Design the cover that keeps rain, dust and spray mist off the electronics on a drone's upper deck.

Datum: deck centre and deck face; x across, y along.
- Deck: flat aluminium with M4 threads at x ±60, y ±179 and x ±93, y ±65.
- Seal: a 3 mm foam gasket, to be squeezed by a third and no more.
- Under the cover: a tray 160 × 320 × 2 mm. The radio on it, centred at y −115, reaches 26 mm high; two receivers near y 100 reach 18 mm.
- The cover carries a push-button switch and a membrane vent, both with M12 bushes. The switch reaches 18 mm below the outer face and must be easy to press from above.
- Room: posts leave 204 mm between them at y ±85. Battery links swing across 64 mm above the deck; the switch and vent stand 6 mm proud.
- Quantity: 60 a year.

A hood with a flange, a boss at each screw and two bushed holes would need a mould or several bent and sealed sheets. For 60 a year I print it in PA12, in one piece without seams.

The hood is 170 × 340 mm at the deck and 50 high, with 2 mm walls. With the switch on top it stays 8 mm under the links. Its sides slope inward and its top edge is rounded, so water runs off.

The flange is 202 × 376 mm, which passes between the posts. Its underside lies 2 mm above the deck, while the wall's lower edge and eight 8 mm bosses stand on the deck itself. The screws therefore squeeze the 3 mm gasket to 2 and then stop.

The holes for switch and vent are 12.5 mm, at x ±45, y 125. There the switch's body hangs beside the larger receiver, not over it.

The model, in build123d:

```python
"""Canopy."""

from build123d import *

def four(x, y):
    return [(x, y), (-x, y), (-x, -y), (x, -y)]


CLEARANCE = {3: 3.4, 4: 4.5, 5: 5.5, 6: 6.6, 8: 8.5, 12: 12.5}
CANOPY, CANOPY_FLANGE, CANOPY_H, CANOPY_WALL, CANOPY_CORNER = (170, 340), (202, 376), 50, 2, 24
CANOPY_FLANGE_T = 3
CANOPY_BOSS_D = 8
GASKET_GAP = 2
CANOPY_SCREWS = four(60, 179) + four(93, 65)
SWITCH_AT, VENT_AT = (45, 125), (-45, 125)
STUD = 12
LOW = (Align.CENTER, Align.CENTER, Align.MIN)


def disc(d, z0, z1, at=((0, 0),), mode=Mode.ADD):
    with Locations(*[(x, y, z0) for x, y in at]):
        Cylinder(d / 2, z1 - z0, align=LOW, mode=mode)


def rounded_box(size, radius, z=0, mode=Mode.ADD, at=(0, 0)):
    with BuildSketch(Plane.XY.offset(z)) as outline:
        with Locations(at):
            RectangleRounded(size[0], size[1], radius)
    extrude(outline.sketch, size[2], mode=mode)


# The hood as a solid: full size for the outside, smaller by the wall for the hollow
def hood(inset, z0):
    with BuildPart() as solid:
        with BuildSketch(Plane.XY.offset(z0)):
            RectangleRounded(CANOPY[0] - 2 * inset, CANOPY[1] - 2 * inset, CANOPY_CORNER - inset)
        with BuildSketch(Plane.XY.offset(CANOPY_H - inset)):
            RectangleRounded(CANOPY[0] - 2 * inset - 16, CANOPY[1] - 2 * inset - 24, CANOPY_CORNER - inset)
        loft(ruled=True)
        fillet(solid.edges().group_by(Axis.Z)[-1], 14 - inset)
    return solid.part

with BuildPart() as canopy:
    rounded_box((*CANOPY_FLANGE, CANOPY_FLANGE_T), CANOPY_CORNER, GASKET_GAP)
    disc(CANOPY_BOSS_D, 0, GASKET_GAP, CANOPY_SCREWS)
    add(hood(0, 0))
    add(hood(CANOPY_WALL, 0), mode=Mode.SUBTRACT)
    disc(CLEARANCE[4], 0, GASKET_GAP + CANOPY_FLANGE_T, CANOPY_SCREWS, Mode.SUBTRACT)
    disc(CLEARANCE[STUD], CANOPY_H - 4, CANOPY_H, [SWITCH_AT, VENT_AT], Mode.SUBTRACT)

result = canopy.part
```
